Two thin ceramic plates guide the 128 probes of a wafer test card. This part joins them into one head, 3 mm apart. Datum: centre of its underside.

- Top plate: 64 mm square, M1.6 screws at (±15, ±5.5) and (±5.5, ±15), 2.5 mm dowels at (±28.5, 0).
- Bottom plate with a thin film: 44 mm square, M1.6 screws at (±18, ±18), 2.5 mm dowels at (±18, 0). These dowels run on into a soldered substrate and locate the whole head.
- Both plates expand by less than 5 ppm/°C; the card runs at 15 to 85 °C.
- Probe beams stand up to 4.6 mm from the centre lines and bow outwards by less than 1 mm more.
- M2 screws clamp the head at (±28.5, ±28.5), (0, ±28.5), and at (28.5, 14) with its quarter-turns. The head must be free to shift 0.3 mm before they are tightened.

Make 200 a year.

Ceramic plates are screwed to both faces, so expansion picks the metal. Stainless 304 would outgrow the top plate by about 12 ppm x 32 mm x 65 = 0.025 mm between opposite screws. Invar keeps that under 0.01 mm.

The block is milled on a carrier, turned over and faced, then ground parallel to 3 mm, because its thickness sets the distance between the guides. Electroless nickel keeps it from rusting.

The opening is 14 mm square, which leaves 2.4 mm beside the beams at rest, more than the bow needs. The rest stays solid for threads and dowels.

The four dowel holes are 2.48 mm and grip their pins, so both plates are referred to one piece. The ten M2 holes are 2.6 mm: with 0.3 mm of play all round the screws only clamp, and the dowels in the substrate decide where the head sits.

The model, in CadQuery:

```python
"""Spacer."""

import cadquery as cq


def four(*points):
    """Each point and its mirror images about both axes."""
    return sorted({(i * x, j * y) for x, y in points for i in (1, -1) for j in (1, -1)})


def pinwheel(x, y):
    """A point at four quarter turns."""
    return [(x, y), (-y, x), (-x, -y), (y, -x)]


PRESS = 0.02
HEAD_R = 3.5
HEAD = 64
HEAD_GRID = 28.5
SPACER_T = 3
HEAD_SCREWS = four((HEAD_GRID, HEAD_GRID), (0, HEAD_GRID))
SPACER_SCREWS = pinwheel(HEAD_GRID, 14)
HEAD_SCREW_D = 2.6
HEAD_PIN_D, HEAD_PINS = 2.5, four((HEAD_GRID, 0))
TIP_SCREWS = four((15, 5.5), (5.5, 15))
CAVITY = 14
TAIL_SCREWS = four((18, 18))
TAIL_PINS = four((18, 0))

cavity = (
    cq.Workplane("XY")
    .box(CAVITY, CAVITY, SPACER_T, centered=(True, True, False))
    .edges("|Z")
    .fillet(HEAD_R)
)
spacer = (
    cq.Workplane("XY")
    .box(HEAD, HEAD, SPACER_T, centered=(True, True, False))
    .edges("|Z")
    .fillet(HEAD_R)
    .cut(cavity)
)
for d, places in ((1.6, TIP_SCREWS + TAIL_SCREWS), (HEAD_SCREW_D, HEAD_SCREWS + SPACER_SCREWS),
                  (HEAD_PIN_D - PRESS, HEAD_PINS + TAIL_PINS)):
    spacer = spacer.faces(">Z").workplane(origin=(0, 0, 0)).pushPoints(places).hole(d)

result = spacer
```
